A robotic mower shows its state by a glowing band round the nose of its shell. Design the band. Positions are distances from the centreline, ahead of the rear axle, and above the ground, in mm.

1. It fills a window in the shell, symmetric about the centreline, through these points (side, ahead, lower to upper edge): 0, 424, 143–159; 92, 416, 143–159; 123, 373, 147–160; 146, 334, 151–162.
2. The shell's wall is about 3.3 thick there. The band continues its outer surface, which leans back 9 in 21 of height at the nose.
3. The shell offers four bosses for 2.9 mm screws, facing down at height 158.5: 55 to each side, 384 ahead; and 98 to each side, 348 ahead.
4. Lamp boards behind it reach up to 151.6, their screw heads to 154. These heads are 5.5 across and stand at least 8 from the axis of any boss. Shell and band can sink 1.5 toward them, and shift 2 to any side.
5. It must spread the light of separate LEDs, and survive twigs, sun and rain.
6. 20,000 a year.

The band has to hide single LEDs and take knocks, so it is opal polycarbonate, injection moulded in one piece and fed at the middle of the nose. That leaves about 190 mm of flow to each end. The grade must be UV-stabilised, since plain polycarbonate yellows and turns brittle in the sun.

It has the shell's own curve and wall thickness, so the surface runs on across the joint. A gap of 0.2 mm above and below lets it into the window.

Four ears, 8 mm wide and 2.5 mm thick, reach back to the bosses. They lie between 156 and 158.5 mm. That puts them under the bosses and still below the window's upper edge, so the band goes in from the front with its ears first. When the shell sinks 1.5 mm, the ears stay 0.5 mm above the lamp boards' screw heads. The heads of the band's own screws hang 2.4 mm below the ears, and then reach down to 152.1 mm. They clear the boards by 0.5 mm, and stand beside the boards' screw heads, not over them. Each ear ends in a 9 mm pad with a 3.4 mm hole.

The part in build123d (millimetres):

```python
"""Light strip. The origin is on the ground under the rear axle; the nose points to -y."""

import functools
import math
from build123d import *

THIN = 2.5
DRAFT = 1
CLEAR_S = 3.4
SHELL_RINGS = [
    [(0, -453, 90), (102, -446, 90), (137, -404, 90), (163, -359, 90), (162, -215, 90), (162, -186, 90), (169, -174, 90), (169, -60, 90)],
    [(0, -452, 122), (101, -445, 122), (136, -403, 122), (162, -358, 122), (161, -215, 122), (161, -178, 122), (168, -159, 122), (168, -60, 122)],
    [(0, -428, 141), (94, -420, 141), (126, -376, 145), (154, -324, 149), (152, -215, 170), (150, -166, 172), (166, -136, 172), (166, -60, 172)],
    [(0, -419, 162), (89, -411, 162), (120, -371, 163), (148, -321, 165), (148, -215, 185), (147, -163, 187), (165, -131, 182), (165, -60, 187)],
    [(0, -362, 178), (53, -359, 177), (71, -316, 182), (89, -267, 186), (91, -215, 190), (92, -163, 194), (93, -121, 196), (93, -60, 200)],
    [(0, -340, 202), (40, -338, 202), (55, -305, 202), (70, -262, 202), (72, -215, 202), (73, -163, 202), (74, -121, 202), (74, -60, 202)],
]
SHELL_CORNERS, SHELL_CREASES = [50, 10, 30, 8, 14, 3, 3, 0], [0, 2, 1, 2, 0, 0]
SHELL_WALLS = [(3, 1), (3, 1.3), (3, 1.6), (2.6, 2.4), (0, 3), (0, 1)]  # how far each ring moves in and down for the inside
WAIST_Z, WAIST_LOW, WAIST_STEP, WAIST_GAP = 108, 100, (-200, -172), 0.1  # the seam between shell and skirt steps down ahead of the wheels
SHELL_ARCH = [(-124.6, WAIST_LOW + WAIST_GAP, 0), (-123, 124, 30), (-115, 138, 20), (-99, 149, 6), (-78, 183, 0), (-74, 210, 0)]  # its rear edge (y, z, radius)
LAMP_LINE = [(0, -424, 143, 159), (92, -416, 143, 159), (123, -373, 147, 160), (146, -334, 151, 162)]
LAMP_EARS, LAMP_EAR_Z = [((55, -414), (55, -384)), ((119, -371), (98, -348))], 156  # root and screw
FLOAT = 2
SEAM = FLOAT + 0.5  # between shell and deck
DECK_PLAN = [(0, -370, 600), (58, -367, 10), (98, -271, 60), (102, -121, 5), (166, -78, 5), (167, -30, 300), (161, 65, 8), (66, 95, 40)]


def lean(height, draft=DRAFT):
    return abs(height) * math.tan(math.radians(draft))


def both(half):
    """A whole outline, counter-clockwise, from its half on the side of +x."""
    return [*half, *((-p[0], *p[1:]) for p in half[::-1] if p[0])]


def oblong(width, length, radius, x=0, y=0):
    return [(x + i * width / 2, y + k * length / 2, radius) for i, k in ((1, -1), (1, 1), (-1, 1), (-1, -1))]


def grown(points, by):
    """For each corner of a counter-clockwise outline: where it lies when the outline grows, and whether it is convex (1) or hollow (-1)."""
    out = []
    for before, p, after in zip([points[-1], *points], points, [*points[1:], points[0]]):
        u, v = (Vector(b[0] - a[0], b[1] - a[1]).normalized() for a, b in ((before, p), (p, after)))
        shift = Vector(u.Y + v.Y, -u.X - v.X) * (by / (1 + u.dot(v)))
        out.append((p[0] + shift.X, p[1] + shift.Y, math.copysign(1, u.cross(v).Z)))
    return out


def sides(points, z, by):
    """The lines and arcs through (x, y, corner radius), grown by so much, at the height z (a number, or a function of y)."""
    moved = grown(points, by)
    corners = [Vector(x, y, z(y) if callable(z) else z) for x, y, _ in moved]
    ends = []
    for k, (c, p) in enumerate(zip(corners, points)):
        if not p[2]:
            ends.append((c, None, c))
            continue
        radius = max(p[2] + by * moved[k][2], 0.3)
        u, v = (corners[k - 1] - c).normalized(), (corners[(k + 1) % len(corners)] - c).normalized()
        half = math.radians(u.get_angle(v)) / 2
        ends.append((c + u * (radius / math.tan(half)), c + (u + v).normalized() * (radius / math.sin(half) - radius), c + v * (radius / math.tan(half))))
    edges = []
    for (start, middle, end), (onward, _, _) in zip(ends, [*ends[1:], ends[0]]):
        edges += [Edge.make_three_point_arc(start, middle, end)] if middle else []
        edges.append(Edge.make_line(end, onward))
    return edges


def outline(points, z=0, by=0):
    return Wire(sides(points, z, by))


def ruled(first, second):
    """The face between two edges; a plane or a cone where it can be one."""
    a, b, c, d = first @ 0, first @ 1, second @ 1, second @ 0
    if first.geom_type == GeomType.LINE and abs((b - a).cross(d - a).normalized().dot(c - a)) < 1e-7:
        return Face(Wire.make_polygon([a, b, c, d]))
    if first.geom_type == GeomType.CIRCLE and (second.arc_center - first.arc_center).cross(first.normal()).length < 1e-7 > first.normal().cross(second.normal()).length:
        return Face.revolve(Edge.make_line(a, d), math.degrees(first.length / first.radius), Axis(first.arc_center, first.normal()))
    return Face.make_surface_from_curves(first, second)


def lofted(*rings):
    """A ruled solid through rings of edges."""
    faces = [ruled(*pair) for lower, upper in zip(rings, rings[1:]) for pair in zip(lower, upper)]
    return Solid(Shell([*faces, Face(Wire(rings[0])), Face(Wire(rings[-1]))]))


def tiers(points, *levels):
    """A ruled loft of one outline through levels of (z, growth)."""
    return lofted(*(sides(points, z, by) for z, by in levels))


def prism(points, z0, z1, by=0, draft=DRAFT):
    """An outline at z0, drawn to z1 with draft; a negative draft widens it."""
    return tiers(points, (z0, by), (z1, by - lean(z1 - z0, draft)))


def post(x, y, d, tip, root, draft=DRAFT):
    """A round boss or core pin along z, d across at its tip and wider at its root."""
    radii, low, high = [d / 2, d / 2 + lean(root - tip, draft)][:: 1 if tip < root else -1], min(tip, root), abs(root - tip)
    return Solid.make_cone(*radii, high, Plane((x, y, low))) if draft else Solid.make_cylinder(d / 2, high, Plane((x, y, low)))


def hole(x, y, d, z0, z1):
    return post(x, y, d, z0, z1, 0)


def rib(a, b, thick, tip, root, draft=0.5):
    """A wall from a to b, thick at its tip."""
    way = Vector(*b) - Vector(*a)
    return Location((*Vector(*a) + way / 2,), (0, 0, math.degrees(math.atan2(way.Y, way.X)))) * prism(oblong(way.length, thick, 0), tip, root, draft=-draft)


def across(profile, half_width=200, x=0, by=0):
    """A counter-clockwise side profile of (y, z, radius), drawn across the mower."""
    return Solid.extrude(Plane.YZ.offset(x - half_width) * Face(outline(profile, 0, by)), (2 * half_width, 0, 0))


def eased(points, radii, closed):
    """The straight runs and the rounded corners of a polygon, each as its Bezier points."""
    runs, count = [], len(points)
    toward = lambda k, j: points[k] + (points[j % count] - points[k]) * min(radii[k] / (points[j % count] - points[k]).length, 0.45)
    for k in range(count if closed else count - 1):
        runs += [[toward(k, k - 1), points[k], toward(k, k + 1)]] if radii[k] else []
        runs.append([toward(k, k + 1), toward((k + 1) % count, k)])
    return runs


def sculpted(halves, corners, creases):
    """A loft through symmetric rings, rounded at each corner of the rings and along each ring's crease. The first and last ring are flat."""
    radii = [p[1] for p in both([(p[0], r) for p, r in zip(halves[0], corners)])]
    rings = [eased([Vector(*p) for p in both(half)], radii, True) for half in halves]
    faces = []
    for strip in zip(*rings):
        faces += [Face.make_bezier_surface(list(patch)) for patch in zip(*(eased(column, creases, False) for column in zip(*strip)))]
    faces += [Face(Wire([Edge.make_bezier(*run) for run in ring])) for ring in (rings[0], rings[-1])]
    return Solid(Shell(faces))


def inside(halves, walls):
    """The rings of a shell's inner face."""
    return [[(round(x, 3), y if k < len(half) - 1 else p[1] + 1, p[2] - down) for k, ((x, y, _), p) in enumerate(zip(grown(both(half), -inward), half))] for half, (inward, down) in zip(halves, walls)]


def paired(*places):
    """Places on the left, and their mirror images on the right."""
    return [(side * p[0], *p[1:]) for p in places for side in ((1, -1) if p[0] else (1,))]


@functools.cache
def shell_skin():
    waist = [(-480, WAIST_Z + WAIST_GAP, 0), (WAIST_STEP[0], WAIST_Z + WAIST_GAP, 0), (WAIST_STEP[1], WAIST_LOW + WAIST_GAP, 0)]
    with BuildPart() as skin:
        add(sculpted(SHELL_RINGS, SHELL_CORNERS, SHELL_CREASES))
        add(across([*waist, *SHELL_ARCH, (-480, 210, 0)]), mode=Mode.INTERSECT)
        add(prism(both(DECK_PLAN), 140, 230, SEAM + 0.8), mode=Mode.SUBTRACT)
        add(sculpted(inside(SHELL_RINGS, SHELL_WALLS), SHELL_CORNERS, SHELL_CREASES), mode=Mode.SUBTRACT)
    return skin.part


def lamp_window(gap):
    line = [*paired(*LAMP_LINE[:0:-1])[1::2], *LAMP_LINE]
    sections = []
    for k, (x, y, low, high) in enumerate(line):
        before, after = line[max(k - 1, 0)], line[min(k + 1, len(line) - 1)]
        way = Vector(after[0] - before[0], after[1] - before[1]).normalized()
        out, end = Vector(way.Y, -way.X) * 11, way * ((k == len(line) - 1) - (k == 0))
        foot, head = Vector(x, y, low + gap) - end * 6 * gap, Vector(x, y, high - gap) - end * gap
        sections.append(Wire.make_polygon([foot + out, head + out, head - out, foot - out]))
    return Solid.make_loft(sections, ruled=True)


ears = [[Vector(side * x, y) for x, y in ear] for ear in LAMP_EARS for side in (1, -1)]
with BuildPart() as lens:
    add([shell_skin(), *(rib(root, root + (screw - root).normalized() * 5, 8, 161, LAMP_EAR_Z, 0) for root, screw in ears)])
    add(lamp_window(0.2), mode=Mode.INTERSECT)
    add([rib(root, screw, 8, LAMP_EAR_Z + THIN, LAMP_EAR_Z, 0) for root, screw in ears])
    with BuildSketch(Plane.XY.offset(LAMP_EAR_Z)):
        with Locations(*(screw for _, screw in ears)):
            Circle(4.5)
    extrude(amount=THIN)
    add([hole(screw.X, screw.Y, CLEAR_S, LAMP_EAR_Z - 1, LAMP_EAR_Z + 4) for _, screw in ears], mode=Mode.SUBTRACT)

result = lens.part
```
